In a robot joint this part carries the motor's magnets and drives a 120 to 1 strain wave reducer at up to 2,400 rpm, with 3.8 N m continuous; 24 are needed a year. Measured back from the reducer's 54 mm input flange, which has four M4 threads on a 45 mm circle, there follow a magnet ring of 62 mm bore from 4.5 to 33.5 mm, a ball bearing 25 x 37 x 7 from 40 to 47, a 5 N m brake whose disc, of 24.5 mm bore and 22.5 mm across its flats, lies from 49.5 to 57 and must slide freely by 0.1 mm each way, and an encoder ring of 22 mm bore from 73.5 to 76, set by about 1 mm of shims ahead of it. A 17 mm cable tube passes through the middle at the joint's own slow speed, in a bearing 17 x 23 x 4 from 26.5 to 30.5 mm.

The motor accelerates this shaft 120 times faster than the link, so it should be light, yet its stub is thin and the brake's disc knocks on it. 7075 suits both. Magnet seat and bearing journal are turned in one chucking, so they run true to each other.

A 3 mm deep recess centres the reducer's flange. Four M4 screws reach it from behind, with their heads sunk 4.5 mm so that they stay within the magnet seat. A 66 mm collar stops the magnet ring, which is bonded on a 61.96 mm seat.

Behind it the journal is 25.01 mm for a press fit, and the stub 24.46 mm, so the bearing passes over it. Two flats, 22.2 mm apart, give the brake's disc 0.3 mm of play. They start at 48.5 mm, 1 mm ahead of the disc. If they started at 49.5 mm, just where the disc does, it couldn't slide the 0.1 mm toward the bearing and the brake might not close fully. The encoder ring and its shims stop on a shoulder.

The bore is 18 mm, 0.5 mm clear of the tube all round. The tube's bearing drops in from the reducer's end to a 23.02 mm seat.

CAD program (FreeCAD, mm):

```python
"""Large rotor shaft. The reducer's input flange seats at z = 21.5; the brief's distances run from there toward -z."""

import FreeCAD as App
import Part
from FreeCAD import Vector

# z runs along the arm joint's axis toward the output, x along its side port; the two cross at the origin.
out = 86  # output face
body = (114, 32.5, 25)  # reducer's body: diameter, depth under the seat, output face over the seat
inlet, pcd, thread, length = 54, 45, 4, 35  # reducer's input: diameter, bolt circle, thread, screw length
motor = (100, 25, 6, 75, 62)  # stator diameter, stack, end winding, stator bore, rotor bore
bearing = (25, 37, 7)  # bore, outside, width
spring = (36.6, 31, 0.4, 2)  # its wave washer: outside, bore, sheet, working height
stub = (24.5, 22.5, 22)  # the rotor's end: diameter, across its flats, seat of its encoder ring
tube_bearing = (17, 23, 4)  # between cable tube and rotor: bore, outside, width
web = 10
posts = (60, 0, 30, 30)  # standoffs: circle's radius, first angle, lower and upper length

shaft_top = out - body[2] - body[1] - 7
stack_top = shaft_top - 6.5
stack_foot = stack_top - motor[1]
web_top = stack_foot - motor[2] - 1.5
floor = web_top - web
board = floor - posts[2]
tube = tube_bearing[0]
tube_seat = stack_foot + 1
bearing_at = floor + spring[3]

READER = (6, 10, 2.6)
RING_T = 2.5
ENCODER_GAP = 0.4
BRAKE_HUB = (0.5, 8)
FIT = 0.04
LEAD_IN = 0.5
SHIM_T = 1
FLATS_PLAY = 0.3  # across the rotor's flats, on which the brake's disc slides
BEARING_SLIP = 0.02  # an outer ring slides into an H7 bore, so no force goes through the balls
CLEAR = {2.5: 2.9, 3: 3.4, 4: 4.5, 5: 5.5, 6: 6.6, 8: 9, 10: 11}
COUNTERBORE = {2.5: 5.2, 3: 6.2, 4: 7.6, 5: 9.5, 6: 11, 8: 14.5}


def ring(radius, count, z=0, start=0):
    """Places on a bolt circle."""
    return [App.Placement(Vector(0, 0, 0), App.Rotation(Vector(0, 0, 1), start + 360 * k / count))
            * App.Placement(Vector(radius, 0, z), App.Rotation()) for k in range(count)]


def section(*corners):
    """Half a section through a round piece, as radius and z."""
    points = [Vector(r, 0, z) for r, z in corners]
    return Part.Face(Part.makePolygon(points + points[:1]))


bore, seat, journal, collar = tube / 2 + 0.5, motor[4] / 2 - FIT / 2, bearing[0] / 2 + 0.005, max(inlet, motor[4]) / 2 + 2
foot, end, tail, neck = stack_foot - 2, board + READER[2] + ENCODER_GAP, (stub[0] - FIT) / 2, (stub[2] - FIT) / 2
shoulder, bearing_top = end + RING_T + SHIM_T, bearing_at + bearing[2]
nest, nest_top = (tube_bearing[1] + BEARING_SLIP) / 2, tube_seat + tube_bearing[2] + 1  # for the cable tube's bearing
mouth = inlet / 2 + FIT / 2

profile = section(
    (bore, end), (neck - 0.3, end), (neck, end + 0.3), (neck, shoulder), (tail, shoulder), (tail, bearing_at - 1),
    (journal, bearing_at - 0.3), (journal, bearing_top), (journal + 1.2, bearing_top), (journal + 1.2, foot),
    (seat - 0.5, foot), (seat, foot + 0.5), (seat, stack_top + 2), (collar, stack_top + 2),
    (collar, shaft_top + 3), (mouth + 0.4, shaft_top + 3), (mouth, shaft_top + 3 - 0.4), (mouth, shaft_top),
    (nest + LEAD_IN, shaft_top), (nest + LEAD_IN, nest_top), (nest, nest_top - 1), (nest, tube_seat),
    (nest - 1, tube_seat), (nest - 1, tube_seat - 0.5), (bore, tube_seat - 0.5))
shaft = profile.revolve(Vector(0, 0, 0), Vector(0, 0, 1), 360)

sunk = shaft_top + 1.5 * thread - length - foot
for place in ring(pcd / 2, 4, foot, 45):
    shaft = shaft.cut(Part.makeCylinder(CLEAR[thread] / 2, shaft_top - foot, place.Base))
    shaft = shaft.cut(Part.makeCylinder(COUNTERBORE[thread] / 2, sunk, place.Base))

# the brake's disc slides on two flats, which start 1 ahead of it
flat = Part.makeBox(2, stub[0], posts[2], Vector(0, -stub[0] / 2, -posts[2]))
for place in ring((stub[1] - FLATS_PLAY) / 2, 2, floor - BRAKE_HUB[0] + 1):
    shaft = shaft.cut(flat.transformed(place.toMatrix()))

result = shaft.removeSplitter()
Part.show(result)
```
